- Stands at the back of a cleaning robot and carries the lid's hinges; it also stops the lid at 85° open.
- Datum: mid-plane, top of the shelf it stands on, and its own rear face.
- Shelf fixing points: 45 either side, 18 ahead of the rear face. Leads rise 25 either side, 20 ahead.
- Heights above the shelf: rear cover fixed at 27 and 237, 55 either side; top deck at 269, 40 either side; hinge screws (M6) at 291, 22 and 58 either side; hinge axis at 309, 8 behind the face; a 19 mm switch at 172; a camera at 212.
- Blower air must pass at about 96 up.
- The hinges reach 70 either side. The rear cover leaves a notch for hinges and lid stop, 166 wide and open upward from 258 above the shelf.
- Somebody may push the open lid over with 50 N, 540 from the hinge.
- Damp air. 1,500 a year. Our deburring drum takes only short pieces.

The deck props this piece at 269 mm, 40 below the hinge. Pushing the open lid over bends the web most there, with 50 × 0.58 = 29 N m. Less two screw holes, it is 131 mm wide and 3 thick: 29,000 / (131 × 9 / 6) = 148 MPa. Beside the air opening only 70 mm of width is left, but the moment has fallen to about 15.5 N m, which gives 148 MPa. S235 holds both.

So it is one 3 mm sheet, laser cut, folded and powder coated. A foot turns forward onto the shelf. At the top the web widens to 156, and two ears fold back past the hinges. Their sloping edges meet the lid at 85°, on edge, where sheet is stiff.

Clinch nuts take the hinge and cover screws, since nobody can hold a nut there once the robot is closed. The piece is too long for the drum, so its edges are brushed.

The part in CadQuery (millimetres):

```python
"""Rear upright. Its ears stop the open lid.

It is drawn where it stands in the robot: z is the height above the floor, with the shelf's top at 308;
y points to the rear, with the rear face at 286.3; x = 0 is the mid-plane.
"""

import math
import cadquery as cq

CLINCH = {3: (4.2, 6.3, 1.5), 4: (5.4, 7.9, 2), 5: (6.4, 8.7, 2), 6: (8.7, 11, 4)}  # self-clinching nuts: hole, body, height
NECK_TOP = 213
SEAM_Y = 35
BODY_RINGS = [(226, 292, 262, NECK_TOP + 0.5, 0, 2.75, 3.8), (234, 297, 269, 246, 0, 2.6, 4.35), (227, 287, 261, 522, 0.15, 2.5, 2.9), (222, 275, 251, 540, 0.15, 2.55, 2.9)]
REAR_SCREWS = [(s * 55, z) for s in (-1, 1) for z in (335, 545)]
REAR_WEB_T = 3
SWITCH_Z = 480
HINGE_NOTCH = (166, 566)  # width, bottom z
LID_SLOPE = 5
HINGE_X, HINGE_PITCH, HINGE_R, BACK_DRAFT, LID_OPEN = 40, 36, 8, 2, 85
RIM_BACK = (0, SEAM_Y + BODY_RINGS[3][2], BODY_RINGS[3][3] + BODY_RINGS[3][4] * (BODY_RINGS[3][1] + BODY_RINGS[3][2]))
BACK_WALL = cq.Location(RIM_BACK, (LID_SLOPE + BACK_DRAFT, 0, 0)) * cq.Location((0, 0, -3))  # the lid's flat back wall, level with the hinge pin
_, HINGE_Y, HINGE_Z = (BACK_WALL * cq.Location((0, HINGE_R, 0))).toTuple()[0]
REAR_WEB = HINGE_Y - HINGE_R
HINGE_HOLES = [s * HINGE_X + t * HINGE_PITCH / 2 for s in (-1, 1) for t in (-1, 1)]
SHELF_TOP = 308
FOOT_SCREWS = [(s * 45, y) for y in (-205, 268) for s in (-1, 1)]
DECK_REAR_SCREWS = [(s * 40, 577) for s in (-1, 1)]
CAMERA_SCREWS = (-11, 11)
DOCK_CAMERA_Z = 520
RISER = (25, 266)
RISERS = [(s * RISER[0], RISER[1]) for s in (-1, 1)]

t, x, top = REAR_WEB_T, 78, HINGE_Z - HINGE_R - 1
tilt = math.radians(90 - LID_OPEN + LID_SLOPE + BACK_DRAFT)
stop = lambda y: HINGE_Z + HINGE_R / math.cos(tilt) + (y - HINGE_Y) * math.tan(tilt)
y0, y1, low = REAR_WEB + 4, HINGE_Y + 30, HINGE_NOTCH[1] + 18

# foot and web
web = (
    cq.Workplane("YZ", origin=(8 - x, 0, 0))
    .polyline([
        (258, SHELF_TOP), (REAR_WEB, SHELF_TOP), (REAR_WEB, top),
        (REAR_WEB - t, top), (REAR_WEB - t, SHELF_TOP + t), (258, SHELF_TOP + t),
    ])
    .close()
    .extrude(2 * x - 16)
)
web = web.edges(cq.NearestToPointSelector((0, REAR_WEB, SHELF_TOP))).fillet(2 * t)
web = web.edges(cq.NearestToPointSelector((0, REAR_WEB - t, SHELF_TOP + t))).fillet(t)

# bends to the ears
bends = (
    cq.Workplane("XY", origin=(0, 0, low))
    .polyline([
        (-x, y0 + 1), (-x, REAR_WEB - t), (x, REAR_WEB - t), (x, y0 + 1),
        (x - t, y0 + 1), (x - t, REAR_WEB), (t - x, REAR_WEB), (t - x, y0 + 1),
    ])
    .close()
    .extrude(top - low)
)
bends = bends.edges("|Z").edges(">>Y[1]").fillet(t)
bends = bends.edges("|Z").edges("<Y").fillet(2 * t)

ear = (
    cq.Workplane("YZ", origin=(x - t, 0, 0))
    .polyline([
        (y0, low), (y1, low + 24), (y1, stop(y1)),
        (HINGE_Y + 4, stop(HINGE_Y + 4)), (HINGE_Y + 2, top), (y0, top),
    ])
    .close()
    .extrude(t)
)
ear = ear.edges("|X").edges(">Y").edges("<Z").fillet(6)
ear = ear.edges("|X").edges(">>Z[-1] or >>Z[-2]").fillet(2)

upright = web.union(bends).union(ear).union(ear.mirror("YZ"))

# holes in the foot
upright = (
    upright.copyWorkplane(cq.Workplane("XY", origin=(0, 0, SHELF_TOP)))
    .pushPoints(FOOT_SCREWS[2:]).circle(5.5 / 2).cutBlind(t)
    .pushPoints(RISERS).circle(12 / 2).cutBlind(t)
)

# holes in the web
upright = (
    upright.copyWorkplane(cq.Workplane("XZ", origin=(0, REAR_WEB, 0)))
    .pushPoints(REAR_SCREWS).circle(CLINCH[4][0] / 2).cutBlind(t)
    .pushPoints(DECK_REAR_SCREWS).circle(4.5 / 2).cutBlind(t)
    .pushPoints([(u, HINGE_Z - HINGE_PITCH / 2) for u in HINGE_HOLES]).circle(CLINCH[6][0] / 2).cutBlind(t)
    .pushPoints([(0, SWITCH_Z)]).circle(19.2 / 2).cutBlind(t)
    .pushPoints([(0, DOCK_CAMERA_Z)]).circle(10.5 / 2).cutBlind(t)
    .pushPoints([(u, DOCK_CAMERA_Z) for u in CAMERA_SCREWS]).circle(3.4 / 2).cutBlind(t)
)
exhaust = cq.Workplane("XZ", origin=(0, REAR_WEB, 404)).rect(70, 96).extrude(t).edges("|Y").fillet(10)
upright = upright.cut(exhaust)  # way to the exhaust slots

result = upright
```
